On the connector box of a robot arm sits a small circuit board with a lithium cell, which needs a removable cover against dust and splashes (IP54) and knocks. Measured from the board's centre, the milled seat runs from x = -33 to +30 mm and y = ±71, and has two M4 threads at (-16, 56) and (16, -56) that go right through the 8 mm roof into the box. The board is 38 × 88, and a 12 mm lead hole lies at (-9, -54). Board, cell and lead need 28 mm of height. A 1 mm flat gasket will be cut to suit the cover, and 300 are needed a year.

The cover has to survive knocks and seal on a flat seat, so it is a sand casting in A356, faced at the rim, drilled and painted. At 300 a year a pattern is enough.

It is 54 × 134 × 35 mm, inside the seat on every side. Walls and roof are 4 mm, which leaves 31 mm of height inside for the 28 asked. The walls have 1° of draft.

Two opposite corners are filled to full height and carry the Ø4.5 screw holes. They stop 50 mm from the middle, clear of the board's end at 44. The heads are then on top, in easy reach.

The threads below open into the box, so water could creep down a screw. Each hole therefore has an Ø8 × 3 counterbore for a bonded seal under the head.

The part in build123d (millimetres):

```python
"""Battery cover."""

import math
from collections import namedtuple
from build123d import *

DRAFT = 1  # degrees, on sand-cast walls
STOCK = 3  # on cast faces that are machined
LEAD_IN = 0.5  # chamfer at seats and spigots
RING_LEAD = (2, 30)  # length and angle of the lead-in of a seat that an O-ring enters
PLAY = 0.04  # off a spigot, in its H7 seat
SLOT_FLOAT = 0.5  # each way along its slot, for a dowel that only clocks
DRILL_POINT = 140
PITCH = {3: 0.5, 4: 0.7, 5: 0.8, 6: 1, 8: 1.25, 10: 1.5, 12: 1.75, 16: 2, 25: 1.5}
CLEAR = {3: 3.4, 4: 4.5, 5: 5.5, 6: 6.6, 8: 9, 10: 11, 12: 13.5, 16: 18}
SUNK_HEAD = 2.24  # ISO 10642: head over thread
CENTRE = [(0, 0)]


def corners(u, v, at=(0, 0)):
    return [(at[0] + i * u, at[1] + k * v) for i, k in ((1, 1), (-1, 1), (-1, -1), (1, -1))]


BATTERY_BOX = (54, 134, 35)
BATTERY_WALL = 4
BATTERY_SCREWS = [(-16, 56), (16, -56)]


def outline(points):
    """A polygon through (u, v) or (u, v, corner radius)."""
    ends = []
    for before, here, after in zip(points[-1:] + points[:-1], points, points[1:] + points[:1]):
        p, r = Vector(*here[:2]), here[2] if len(here) > 2 else 0
        a, b = (Vector(*before[:2]) - p).normalized(), (Vector(*after[:2]) - p).normalized()
        half = math.acos(a.dot(b)) / 2
        ends.append((p + a * (r / math.tan(half)), p + (a + b).normalized() * (r / math.sin(half) - r), p + b * (r / math.tan(half))) if r else (p, None, p))
    return closed(ends)


def wrapped(circles):
    """The outline that a band takes anticlockwise round circles (u, v, r); it passes inside those with a negative r."""
    normals = [math.atan2(b[1] - a[1], b[0] - a[0]) - math.acos(max(-1, min(1, (a[2] - b[2]) / math.dist(a[:2], b[:2])))) for a, b in zip(circles, circles[1:] + circles[:1])]
    ends = []
    for (u, v, r), come, go in zip(circles, normals[-1:] + normals[:-1], normals):
        turn = (go - come) % math.tau if r > 0 else -((come - go) % math.tau)
        first, middle, last = (Vector(u + r * math.cos(come + turn * k), v + r * math.sin(come + turn * k)) for k in (0, 0.5, 1))
        ends.append((first, middle if r else None, last))
    return closed(ends)


def closed(ends):
    """A face from corners (start, middle of the arc or None, end), with straight lines between them."""
    edges = []
    for (first, middle, last), (following, _, _) in zip(ends, ends[1:] + ends[:1]):
        gap = (following - last).length > 1e-3
        if middle is not None:
            edges.append(Edge.make_three_point_arc(first, middle, last if gap else following))
        if gap:
            edges.append(Edge.make_line(last, following))
    face = Face(Wire(edges))
    return face if face.normal_at().Z > 0 else -face


def rounded(w, h, r, at=(0, 0)):
    return outline([(*p, r) for p in corners(w / 2, h / 2, at)])


def stadium(u0, u1, r, v=0):
    return wrapped([(u0, v, r), (u1, v, r)])


def prism(face, plane, height):
    return Solid.extrude(plane * face, plane.z_dir * height)


def drawn(face, plane, height, edge=0, draft=DRAFT):
    """A cast prism that narrows away from the plane, with its far edge rounded."""
    way = plane.z_dir * math.copysign(1, height)
    solid = Solid.extrude_taper(plane * (face if height > 0 else -face), way * abs(height), draft)
    return solid.fillet(edge, solid.faces().sort_by(Axis((0, 0, 0), way))[-1].edges()) if edge else solid


def turned(points, plane=Plane.XY):
    """A solid of revolution about the plane's normal, from (r, z) or (r, z, corner radius)."""
    return Solid.revolve(Plane.XZ * outline(points), 360, Axis.Z).transform_shape(plane.reverse_transform)


def remove(*solids):
    add(list(solids), mode=Mode.SUBTRACT)


def spots(plane, height, way, at=CENTRE):
    """Places on a face at that height over the plane; their z points out of the metal, along the plane's normal (1) or against it (-1)."""
    return [Plane(plane.from_local_coords((u, v, height)), plane.x_dir, plane.z_dir * way).location for u, v in at]


def on_z(z, way, at=CENTRE):
    return spots(Plane.XY, z, way, at)


Holes = namedtuple("Holes", "kind at d depth above fine point", defaults=[0, None, DRILL_POINT])


def pitch_of(holes):
    return holes.fine or PITCH[holes.d]


def core_depth(holes):
    return holes.depth + 3 * pitch_of(holes)


def point_length(d, angle=DRILL_POINT):
    return d / 2 / math.tan(math.radians(angle / 2))


def slot_outline(holes):
    return stadium(-SLOT_FLOAT, SLOT_FLOAT, (holes.d + PLAY) / 2)


def drill(*groups):
    """Cuts groups of holes in the part that is being built."""
    tools = []
    for holes in groups:
        r, top = holes.d / 2, holes.above + 0.5
        profile = [(0, top), (r, top), (r, -holes.depth), (0, -holes.depth)]
        if holes.kind == "seat":
            profile[1:2] = [(r + LEAD_IN + top, top), (r, -LEAD_IN)] if not holes.above else [(r + LEAD_IN, top), (r + LEAD_IN, 0), (r, -LEAD_IN)]
        if holes.kind == "ring seat":
            profile[1:2] = [(r + (RING_LEAD[0] + top) * math.tan(math.radians(RING_LEAD[1])), top), (r, -RING_LEAD[0])]
        if holes.kind == "sunk":
            bore = CLEAR[holes.d] / 2
            profile[1:3] = [(SUNK_HEAD * r + top, top), (bore, bore - SUNK_HEAD * r), (bore, -holes.depth)]
        if holes.kind == "tap":
            core = r - pitch_of(holes) / 2
            profile[3:] = [(core, -holes.depth), (core, -core_depth(holes)), (0, -core_depth(holes) - point_length(2 * core))]
        if holes.kind == "ream":
            profile[3] = (0, -holes.depth - point_length(holes.d, holes.point))
        tool = prism(slot_outline(holes), Plane.XY.offset(-holes.depth), holes.depth + top) if holes.kind == "slot" else turned(profile)
        tools += [tool.moved(place) for place in holes.at]
    remove(*tools)


def cover_part(body, room, *holes):
    """A cast cover, faced at its rim on z = 0."""
    with BuildPart() as cover:
        add(body)
        remove(room)
        split(bisect_by=Plane.XY)
        drill(*holes)
    return cover.part


UNDER_RIM = Plane.XY.offset(-STOCK)
BATTERY_HOLES = Holes("drill", on_z(0, -1, BATTERY_SCREWS), CLEAR[4], BATTERY_BOX[2])
BATTERY_SINKS = Holes("flat", on_z(BATTERY_BOX[2], 1, BATTERY_SCREWS), 8, 3)


def battery_cover_body():
    w, length, h = BATTERY_BOX
    return drawn(rounded(w, length, 5), UNDER_RIM, h + STOCK, 2)


def battery_cover_mouth():
    w, length, _ = BATTERY_BOX
    with BuildSketch() as inside:
        add(rounded(w - 2 * BATTERY_WALL, length - 2 * BATTERY_WALL, 3))
        for u, v in BATTERY_SCREWS:
            remove(rounded(24, 24, 6, (u + math.copysign(6, u), v + math.copysign(6, v))))
    return inside.face()


def battery_cover_room():
    return drawn(battery_cover_mouth(), UNDER_RIM, BATTERY_BOX[2] + STOCK - BATTERY_WALL, 2)


result = cover_part(battery_cover_body(), battery_cover_room(), BATTERY_HOLES, BATTERY_SINKS)
```
